The trip current of a motor starter's overload relay is set with a screwdriver on a dial, which must shift a lever by 0.68 mm each way over a turn of ±75° and then stay put. Depths are from the top of the scale plate on which the dial turns: the plate is 1 mm thick with a 7.6 mm hole, a recess of 3.8 mm radius below it reaches 2.2 mm and has end stops for ±75°, and a 4.2 mm bearing hole opens into the case at 3.6 mm, where a 0.6 mm high wave spring must pull the dial down with 11 N. The lever's upright pad, from 8.5 to 13 mm deep, stands 1.2 mm left of the axis at mid-setting and pushes right with about 2 N; the scale's marks begin at a radius of 5.4 mm and, like the end stops, are centred on the front, the dial goes in from above, and 50,000 a year are needed.

Everything below the recess has to pass through a 4.2 mm hole, and that sizes the cam. A 2.4 mm pin set 0.7 mm off the axis reaches 1.9 mm from it, inside the 4 mm shaft. At 75° it shifts the lever by 0.7 × sin 75° = 0.68 mm.

Friction keeps the setting. The lever can turn the dial with only about 2 × 0.7 = 1.4 N·mm, while the rim alone, pressed on the plate with 11 N, resists with about 11 × 0.2 × 4.5 = 10 N·mm. A groove 3.2 mm across takes a clip under the wave spring.

A lug 1.6 mm wide, reaching out 3.5 mm, turns in the recess and meets its ends, so the screwdriver's force stops there and not at the lever.

The 8 mm head has a slot 1.2 mm wide and 1.4 mm deep. Its 18-tooth rim ends at 5.3 mm, just short of the marks. Neither can point at them: at mid-setting the slot lies square to the middle mark, and the teeth are all alike, so by these alone the trip current couldn't be read. A groove 0.8 mm wide and 0.5 mm deep therefore runs in the head's top from the slot to the edge above the lug, and points at the setting. Glass-filled polyamide, injection moulded, makes head, shaft, lug and cam one piece.

The model, in CadQuery:

```python
"""Dial."""

from math import cos, radians, sin, tan
import cadquery as cq

DRAFT = 1
WAVE_H, CLIP_D, CLIP_T = 0.6, 3.2, 0.6  # wave spring as fitted, DIN 6799 clip
ROOF = 67.5
DIAL_Y = -7.5
SCALE_Z = 70
SCALE_T = 1
DIAL_Z = SCALE_Z + SCALE_T
ECCENTRIC = 0.7
ECCENTRIC_D = 2.4


def lean(height):
    return height * tan(radians(DRAFT))


DIAL_GROOVE = ROOF - lean(-DIAL_Y) - WAVE_H - DIAL_Z

groove = (DIAL_GROOVE + 0.05, DIAL_GROOVE - CLIP_T)

dial = cq.Workplane("XY").circle(8 / 2).extrude(3, taper=DRAFT)

# toothed rim
rim = (
    cq.Workplane("XY")
    .polyline([((5.3 - k % 2) * cos(radians(10 * k)), (5.3 - k % 2) * sin(radians(10 * k))) for k in range(36)])
    .close()
    .extrude(0.9)
)
slot = cq.Workplane("XY", origin=(0, 0, 1.6)).rect(8, 1.2).extrude(3 - 1.6)
# index groove, above the lug
index = cq.Workplane("XY", origin=(0, 0, 2.5)).center(0, -4 / 2).rect(0.8, 4).extrude(3 - 2.5)
dial = dial.union(rim).cut(slot).cut(index)

# shaft, stop lug, eccentric and the clip's groove
shaft = cq.Workplane("XY").circle(4 / 2).extrude(DIAL_GROOVE - 2)
lug = cq.Workplane("XY").center(0, -3.5 / 2).rect(1.6, 3.5).extrude(-2)
eccentric = (
    cq.Workplane("XY", origin=(0, -ECCENTRIC, -13))
    .circle(ECCENTRIC_D / 2)
    .extrude(DIAL_GROOVE - 2 + 13)
)
clip_groove = (
    cq.Workplane("XY", origin=(0, 0, groove[1]))
    .circle(3)
    .circle(CLIP_D / 2)
    .extrude(groove[0] - groove[1])
)
dial = dial.union(shaft).union(lug).union(eccentric).cut(clip_groove)

result = dial
```
